When a tool docks on a robot's tool changer, one pin at the centre of the plate has to catch it and set it sideways. The pin stands in an 8 mm hole through an aluminium plate, on the floor of a pocket 5 mm below the tool face; the plate is 32 mm thick under that floor. The tool brings a hardened bush of 12 mm bore that dips into the pocket and may arrive 3 mm off centre. Nothing may stand more than 22.5 mm above the tool face. At worst the pin takes 1,180 N sideways, and it must stay accurate for a million dockings in oil mist. We need 200 a year.

A million dockings against a hard bush call for a hard skin, so the pin is turned from 16MnCr5, case-hardened, ground and nickel-plated. It presses into its hole with 0.03 mm of interference over 13 mm of its 16 mm shank, after a slim lead, and stops on its own shoulder.

Only the lowest 3 mm is a full 12 mm cylinder, and this is what locates the bush. Above it the pin tapers to a round tip of 2.5 mm radius, which catches a tool that arrives 3 mm off. Standing 26 mm above its shoulder, it ends 21 mm above the tool face, inside the limit. A 7.4 mm neck under the shoulder lets the shoulder seat flat. It is the weakest section: 1,180 N at the middle of the cylinder acts 3 mm from the neck's far end, and 3.5 N m there makes about 90 MPa.

The part in build123d (millimetres):

```python
"""Locating pin. Z = 0 is its shoulder, on the pocket's floor 5 mm below the tool face; +Z points to the tool."""

from math import asin, atan2, cos, hypot, sin
from build123d import *

PIN_D, PIN_COLLAR, PIN_L, PIN_TIP_R = 12, 3, 26, 2.5
PIN_SHANK_D = 8.03
PIN_SHANK_L = 16
PIN_NECK_D = 7.4
PIN_NECK_W = 1.5
PIN_LEAD = 1.5


def pin_tangent():
    """Where the pin's taper runs into its round tip: (radius, z)."""
    run, rise = PIN_D / 2, PIN_L - PIN_TIP_R - PIN_COLLAR
    angle = atan2(run, rise) - asin(PIN_TIP_R / hypot(run, rise))
    return PIN_TIP_R * cos(angle), PIN_L - PIN_TIP_R + PIN_TIP_R * sin(angle)


shank = PIN_SHANK_D / 2
with BuildPart() as pin:
    with BuildSketch(Plane.XZ):
        with BuildLine():
            Polyline((0, PIN_L), (0, -PIN_SHANK_L), (shank - 0.5, -PIN_SHANK_L), (shank, PIN_LEAD - PIN_SHANK_L), (shank, -PIN_NECK_W),
                     (PIN_NECK_D / 2, -PIN_NECK_W), (PIN_NECK_D / 2, 0), (PIN_D / 2, 0), (PIN_D / 2, PIN_COLLAR), pin_tangent())
            RadiusArc(pin_tangent(), (0, PIN_L), -PIN_TIP_R)
        make_face()
    revolve(axis=Axis.Z)

result = pin.part
```
